A lift mast with a robot arm stands on a welded steel frame, and this piece holds the mast's flat back upright. Take the mast's back and the frame's top as zero. The frame tube beneath is 40 mm wide and centred 8.5 mm in front of the mast's back. Four M8 bolts go through the piece from behind, into nuts inside the mast, 28 mm either side of its middle, at heights of 75 and 210 mm. Two bracing plates meet the piece's front face, between 51 and 57 mm from the middle on each side. The outstretched arm and hard braking together put about 100 N m on it, fore and aft. Fifty a year, for humid air.

A flat plate is enough, because the mast brings its own flat back and the bolts pull the two together. It is 122 mm wide, so it stands 4 mm outside each bracing plate and leaves a ledge for the weld. At 240 mm high it ends 30 mm above the upper bolts.

The thickness is 8 mm. Even if the braces did nothing, the section through the lower bolt holes would see 100,000 / (104 × 8² / 6) = 90 MPa, against 235 MPa for S235. The four holes are 9 mm, which gives the bolts some play for setting the mast. Mild steel suits the weld to the frame, and one laser cut makes outline and holes. Bare, it would rust in humid air, so it is painted together with the frame after welding.

The model, in CadQuery:

```python
"""Mast post, drawn lying on its front face: x runs across, y up from the frame's top, and z backward from the mast's back.

FRAME_Z, FRAME_TOP, POST_TOP and the heights in MAST_BOLTS are measured from the floor.
"""

import cadquery as cq

SIDES = (-1, 1)
CLEAR = {2: 2.4, 2.5: 2.9, 3: 3.4, 4: 4.5, 5: 5.5, 6: 6.6, 8: 9}  # ISO 273 medium
TUBE = 40
FRAME_Z = 170
FRAME_TOP = FRAME_Z + TUBE / 2
POST = (122, 8)
POST_TOP = 430
MAST_BOLTS = [(s * 28, z) for z in (265, 400) for s in SIDES]


post = (
    cq.Workplane("XY")
    .box(POST[0], POST_TOP - FRAME_TOP, POST[1], centered=(True, False, False))
    .faces(">Z")
    .workplane(origin=(0, 0, POST[1]))
    .pushPoints([(y, z - FRAME_TOP) for y, z in MAST_BOLTS])
    .hole(CLEAR[8])
)

result = post
```
